A flat stainless steel rod has to pull a lever on a fire monitor and swing freely on it by about 12°. Design the piece it turns on. Measure from the lever's outer face.

The rod is 4 mm thick with a 10 mm eye, and its midplane is 7.5 mm out. An M6 screw comes through the lever and ends in a washer, 12 mm across, and a lock nut. These must be pulled up tight without pinching the rod. The rod pulls with 1,500 N, and pushes with 1,600 N if the lever jams. Spray and foam reach the joint, and nobody will oil it. 300 a year.

The nut has to clamp something solid while the rod stays loose, so this is a spacer and a bearing in one. Its foot is 13 mm across and 5.2 mm long, which sets the rod's distance from the lever and gives a broad base against tipping. A 9.92 mm journal follows, 4.6 mm long. The washer lands on its end, leaving the 4 mm rod 0.3 mm free on each side.

At 1,600 N the pressure is 1,600 / (9.92 × 4) = 40 MPa, moderate for phosphor bronze at a slow 12° swing. Where its thin nickel finish wears through, bronze also runs against stainless without seizing when dry. The 6.5 mm bore clears the screw.

It is turned and drilled from bar, then faced to length, with a small chamfer to lead the rod on.

The part in build123d (millimetres):

```python
"""Rod sleeve."""

from build123d import *

JAW_WIDTH = 92
SPACER = 4
LEVER_PLATE = 6
JAW_SIDE = JAW_WIDTH / 2
ROD_Y = 63.5
ROD_PLATE = 4
ROD_PIN = 10
LEVER_FACE = JAW_SIDE + SPACER + LEVER_PLATE
SLEEVE_D, SLEEVE_BORE, SLEEVE_FOOT = 13, 6.5, ROD_Y - ROD_PLATE / 2 - 0.3 - LEVER_FACE
SLEEVE_LENGTH = SLEEVE_FOOT + ROD_PLATE + 0.6


def outline(points, plane=Plane.XY):
    """A closed outline through (x, y); a third number rounds that corner."""
    with BuildSketch(plane) as sketch:
        Polygon(*[p[:2] for p in points], align=None)
        for p in points:
            if len(p) > 2:
                fillet(sketch.vertices().sort_by_distance((*p[:2], 0))[0], p[2])
    return sketch.sketch


def half_section(profile):
    """The half section of a turned piece, from (diameter, z) corners."""
    return outline([(p[0] / 2, *p[1:]) for p in profile], Plane.XZ)


def turned(profile, place=Location(), mode=Mode.ADD):
    revolve(place * half_section(profile), Axis.Z.located(place), mode=mode)


def core_of(profile):
    """The profile closed along its axis."""
    return [(0, profile[0][1]), *profile, (0, profile[-1][1])]


SLEEVE_OUTSIDE = [(ROD_PIN - 0.68, SLEEVE_LENGTH), (ROD_PIN - 0.08, SLEEVE_LENGTH - 0.3), (ROD_PIN - 0.08, SLEEVE_FOOT), (SLEEVE_D, SLEEVE_FOOT), (SLEEVE_D, 0)]

with BuildPart() as sleeve:
    turned(core_of(SLEEVE_OUTSIDE))
    Hole(SLEEVE_BORE / 2)

result = sleeve.part
```
